- The fixed end stop of a robot's base joint. A steel dog on the turning shoulder meets it at +171° and at -171°.
- Datum: joint axis and a machined pad on the base.
- Pad: 68 mm wide, from radius 109.5 to 150, straight behind the axis. M6 threads at 42 by 18 mm about radius 127.5.
- Dog: 18 mm wide with flat sides, at radius 109 to 119, from 12 mm above the pad up to 25 at its outer face and 30 further in.
- The shoulder's rough rim turns within radius 110, from 21 mm above the pad.
- Each contact face carries a bonded polyurethane buffer, 14 long, 18 high and 4 thick.
- Load: 2.2 kN from the drive's peak. A crash at full speed gives several times that, and the block may then be replaced.
- 600 a year.

A crash load several times 2.2 kN, on something this small, calls for heat-treatable steel: 42CrMo4, milled from the solid so that blade and foot are one piece.

The dog arrives at 171°, not at 180, so parallel flanks would catch its edge. The blade is a wedge with each flank 9° off the centre line, and the dog meets both buffers flat. It is 9 mm thick in front and 19 at the back. It starts at radius 112, 2 mm clear of the shoulder's rim, and still overlaps the dog by 7 mm.

The dog strikes about 8.6 mm above the 11 mm foot. Over the buffer's length alone, 2.2 kN gives 2,200 × 8.6 / (14 × 9.2² / 6) = 96 MPa at the root, and the thicker rear of the blade adds strength for a crash. Four M6 screws with sunk heads hold the foot, beside the blade and out of the dog's way.

The model, in build123d:

```python
"""Stop block. The origin is the middle of the foot's underside, on the pad at radius 127.5. y points away from the joint axis, and z up."""

import math
from collections import namedtuple
from build123d import *

MIDDLE = (0, 0)
PITCH = {3: 0.5, 4: 0.7, 5: 0.8, 6: 1.0, 8: 1.25, 12: 1.0}
TAP_DRILL = {3: 2.5, 4: 3.3, 5: 4.2, 6: 5.0, 8: 6.8, 12: 11.0}
CLEAR = {3: 3.4, 4: 4.5, 5: 5.5, 6: 6.6, 12: 13.5}
COUNTERBORE = {3: 6.5, 4: 8, 5: 10, 6: 11}
LEAD_IN = 0.5
DRILL_POINT = 140
STOP_ANGLE = 171
STOP_MIDDLE = (0, 127.5)
STOP_FOOT = (56, 34, 11)
STOP_HIGH = 30
STOP_SCREWS = (42, 18)
STOP_PAD = (14, 18, 4)
BLADE_FRONT = 1.5 - STOP_FOOT[1] / 2  # the blade stands back from the shoulder's cast rim
DOG_HALF = 9


def point(side, level, spot=MIDDLE):
    values = list(spot)
    values.insert("XYZ".index(side[1]), level)
    return Vector(*values)


def sign(side):
    return 1 if side[0] == "+" else -1


def way(side):
    return point(side, sign(side))


def on(side, level, spot=MIDDLE, turn=0):
    """The place whose z looks toward that side."""
    return Plane(point(side, level, spot), point(side, 0, (1, 0)), way(side)).location * Rot(0, 0, turn)


def polar(radius, angle, at=MIDDLE):
    return at[0] + radius * math.cos(math.radians(angle)), at[1] + radius * math.sin(math.radians(angle))


def corners(wide, high, at=MIDDLE):
    return tuple((at[0] + a * wide / 2, at[1] + b * high / 2) for a, b in ((-1, -1), (1, -1), (1, 1), (-1, 1)))


def span(a0, a1, b0, b1):
    return (a0, b0), (a1, b0), (a1, b1), (a0, b1)


def slope(degrees):
    return math.tan(math.radians(degrees))


def rod(side, d, start, end, at=MIDDLE, draft=0):
    """A round boss of diameter d at its end, thicker toward its start by the draft."""
    plane, long = Plane(on(("+" if end > start else "-") + side[1], start, at)), abs(end - start)
    return Solid.make_cone(d / 2 + long * slope(draft), d / 2, long, plane) if draft else Solid.make_cylinder(d / 2, long, plane)


def contour(side, level, outline, r=0, grow=0):
    wire = Wire.make_polygon([point(side, level, spot) for spot in outline])
    if grow:
        wire = wire.offset_2d(grow, kind=Kind.INTERSECTION)
    face = Face(wire)
    return face.fillet_2d(r + grow, face.vertices()).outer_wire() if r else wire


def between_arcs(a, b):
    """The outline between two arcs, each through three points."""
    return Wire([Edge.make_three_point_arc(*a), Edge.make_line(a[2], b[2]), Edge.make_three_point_arc(*b[::-1]), Edge.make_line(b[0], a[0])])


def prism(side, outline, start, end, r=0):
    return Solid.extrude(Face(contour(side, start, outline, r)), point(side, end - start))


def broken(profile):
    """A lathe profile of (radius, z) with each third value, a chamfer, worked in."""
    out = []
    for before, here, after in zip(profile[-1:] + profile[:-1], profile, profile[1:] + profile[:1]):
        for other in (before, after) if len(here) > 2 else (None,):
            part = here[2] / math.dist(here[:2], other[:2]) if other else 0
            out.append(tuple(a + (b - a) * part for a, b in zip(here[:2], other or here)))
    return out


def half_section(profile):
    return Face(Wire.make_polygon([(r, 0, z) for r, z in broken(profile)]))


def spun(profile):
    return Solid.revolve(half_section(profile), 360, Axis.Z)


Bore = namedtuple("Bore", "side d top floor at core mouth keep", defaults=(MIDDLE, 0, None, 0))
BackFace = namedtuple("BackFace", "side d face to at through")
Holes = namedtuple("Holes", "side kind d top deep spots pitch", defaults=(0,))  # kind: drill, tap, ream, flat or sink; a pitch only where it isn't the usual one
Keyway = namedtuple("Keyway", "side wide ends top floor")
Band = namedtuple("Band", "side at radii angles top floor")  # a sector of a ring, with both ends in free air
Track = namedtuple("Track", "side at radius wide angles top floor")  # a curved slot; the angles are those of its round ends' centres


def hole_profile(f):
    kind, d, deep, tip = f.kind, f.d, f.deep, 1 / slope(DRILL_POINT / 2)
    if kind == "flat":
        return [(0, 0), (d / 2, 0), (d / 2, -deep), (0, -deep)]
    if kind == "sink":
        return [(0, 0), (d / 2, 0), (0, -d / 2)]
    if kind == "drill":
        return [(0, 0), (d / 2, 0), (d / 2, -deep), (0, -deep - tip * d / 2)]
    core, drilled = pilot_hole(f)
    return [(0, 0), (d / 2, 0), (d / 2, -deep), (core / 2, -deep), (core / 2, -drilled), (0, -drilled - tip * core / 2)]


def pitch_of(f):
    return f.pitch or PITCH[f.d]


def pilot_hole(f):
    """The drill that goes before a tap or reamer, and its depth."""
    if f.kind != "tap":
        return f.d - 0.2, f.deep + 1
    return round(f.d - f.pitch, 1) if f.pitch else TAP_DRILL[f.d], f.deep + 2 * pitch_of(f)


def track_outline(f):
    plane = Plane(on(f.side, f.top))
    middle = [plane.to_local_coords(point(f.side, f.top, polar(f.radius, angle, f.at))) for angle in (f.angles[0], sum(f.angles) / 2, f.angles[1])]
    with BuildSketch(plane) as outline:
        SlotArc(Edge.make_three_point_arc(*middle), f.wide)
    return outline.sketch.face()


def removed_by(f):
    if isinstance(f, Holes):
        tool = spun(hole_profile(f))
        return [tool.moved(on(f.side, f.top, spot)) for spot in f.spots]
    if isinstance(f, BackFace):
        return [rod(f.side, f.d, f.face, f.to, f.at)]
    if isinstance(f, Keyway):
        start, end = (point(f.side, f.top, spot) for spot in f.ends)
        slot = Wire([Edge.make_line((0, 0), ((end - start).length, 0))]).offset_2d(f.wide / 2)
        return [Solid.extrude(Plane(start, end - start, way(f.side)) * Face(slot), point(f.side, f.floor - f.top))]
    if isinstance(f, Band):
        arcs = [[point(f.side, f.top, polar(r, angle, f.at)) for angle in (f.angles[0], sum(f.angles) / 2, f.angles[1])] for r in f.radii]
        return [Solid.extrude(Face(between_arcs(*arcs)), point(f.side, f.floor - f.top))]
    if isinstance(f, Track):
        return [Solid.extrude(track_outline(f), point(f.side, f.floor - f.top))]
    if not isinstance(f, Bore):
        return [prism(f.side, f.outline, f.top, f.floor, getattr(f, "r", 0))]
    r, high = f.d / 2, abs(f.top - f.floor)
    wall = [(r, high)]
    if f.mouth is not None:
        mouth = abs(f.mouth - f.floor)
        wall = [(r, mouth - LEAD_IN), (r + LEAD_IN, mouth)] + [(r + LEAD_IN, high)] * (high > mouth)
    return [spun([(f.keep / 2, 0), (r, 0), *wall, (f.keep / 2, high)]).moved(on(f.side, f.floor, f.at))]


def machine(features):
    """Cuts the features out of the part that is being built, one side at a time."""
    for side in dict.fromkeys(f.side for f in features):
        add([solid for f in features if f.side == side for solid in removed_by(f)], mode=Mode.SUBTRACT)


def counterbored(side, thread, top, seat, under, spots):
    return [Holes(side, "flat", COUNTERBORE[thread], top, abs(top - seat), spots), Holes(side, "drill", CLEAR[thread], seat, abs(seat - under) + 0.5, spots)]


STOP_CUTS = counterbored("+Z", 6, STOP_FOOT[2], STOP_FOOT[2] - 6, 0, corners(*STOP_SCREWS))


def blade_half(y):
    """The blade is a wedge, so that the dog meets its pads flat."""
    return (STOP_MIDDLE[1] + y) * slope(180 - STOP_ANGLE) + (DOG_HALF + STOP_PAD[2]) / math.cos(math.radians(STOP_ANGLE))


BLADE = tuple((a * blade_half(y), y) for a, y in span(-1, 1, BLADE_FRONT, STOP_FOOT[1] / 2))

with BuildPart() as piece:
    Box(*STOP_FOOT, align=(Align.CENTER, Align.CENTER, Align.MIN))
    add(prism("+Z", BLADE, STOP_FOOT[2], STOP_HIGH))
    machine(STOP_CUTS)

result = piece.part
```
